- Between a servo motor and a worm, 75 mm apart, this middle gear passes the motion on at equal speed. It belongs to a tilting rotary table built 300 times a year.
- Both mates have 25 teeth, module 1.5, 20 degrees, and lie 37.5 mm to either side.
- Heights are above the floor of the gear's room, which is 43 mm across. The mates' teeth stand at 2 to 14 mm, and a fixed steel rim crosses the room at 22 mm, over the gear's centre.
- A fixed 10 mm pin rises to 21 mm. The gear turns on it with a needle bearing, 10 × 14 × 15, pressed into the gear.
- Tooth force: 2.4 N m / 0.01875 m = 128 N at each mesh, both ways, up to 2,500 rpm.
- Teeth can't be ground; a standard module 1.5 hob is at hand.

Three gears of 25 teeth span the 75 mm. Two equal gears would each need a 75 mm pitch diameter, far too large for a 43 mm room.

The two tooth forces add up on the pin: 2 × 128 = 256 N. The needle bearing sits almost centrally under the 12 mm teeth, so this load hardly tips the gear. The bore is ground to 13.99 mm and grips the 14 mm bearing.

No screw or ring holds the gear endways. Its 22 mm hubs do that: 1.5 mm long toward the floor and 7.5 mm toward the steel rim, with 0.5 mm free at each end. They also keep the teeth in line with their mates.

The gear is turned and hobbed from 31CrMoV9, then the teeth are nitrided. This hardens the flanks with little distortion, so they run without grinding. Each gap is cut 0.06 mm wider than half the pitch for backlash.

The model, in CadQuery:

```python
"""Idler gear. z runs down toward the floor of the gear's room, which lies at z = 24."""

import math
import cadquery as cq

EDGE = 0.5

PRESSURE_ANGLE = 20
SPUR_MODULE, PINION_TEETH, BACKLASH = 1.5, 25, 0.06
GEAR_LENGTH = 22
TEETH_FROM = 10
HUB_D, BORE_D = 22, 13.99
START, END = 2.5, 23.5


def disc(d, a, b):
    """A disc from z = a to b with both rims chamfered."""
    return (
        cq.Workplane("XY", origin=(0, 0, a))
        .circle(d / 2)
        .extrude(b - a)
        .edges("%CIRCLE")
        .chamfer(EDGE)
    )


def hob(module, teeth, a, b):
    """Involute gaps from z = a to b; a tooth stands on +x."""
    r, pressure = module * teeth / 2, math.radians(PRESSURE_ANGLE)
    base, root = r * math.cos(pressure), r - 1.25 * module

    def flank(radius):
        roll = math.acos(min(base / radius, 1))
        half = math.pi / teeth / 2 + BACKLASH / r / 2 + math.tan(roll) - roll - math.tan(pressure) + pressure
        return radius * math.cos(half), radius * math.sin(half)

    side = [flank(r + k * module) for k in (-0.7, -0.4, 0, 0.5, 1.1)]
    cutter = (
        cq.Workplane("XY", origin=(0, 0, a))
        .moveTo(root, 0)
        .lineTo(*flank(root))
        .lineTo(*side[0])
        .spline(side[1:], includeCurrent=True)
        .lineTo(r + 2 * module, 0)
        .mirrorX()
        .extrude(b - a)
        .val()
    )
    return (
        cq.Workplane("XY")
        .polarArray(0, 180 / teeth, 360, teeth)
        .eachpoint(lambda loc: cutter.moved(loc))
    )


gear = (
    disc(HUB_D, START, END)
    .union(disc(SPUR_MODULE * (PINION_TEETH + 2), TEETH_FROM, GEAR_LENGTH))
    .faces(">Z")
    .workplane(origin=(0, 0, END))
    .hole(BORE_D)
    .edges("%CIRCLE")
    .edges(cq.selectors.RadiusNthSelector(0))
    .chamfer(EDGE)
    .cut(hob(SPUR_MODULE, PINION_TEETH, TEETH_FROM, GEAR_LENGTH))
)

result = gear
```
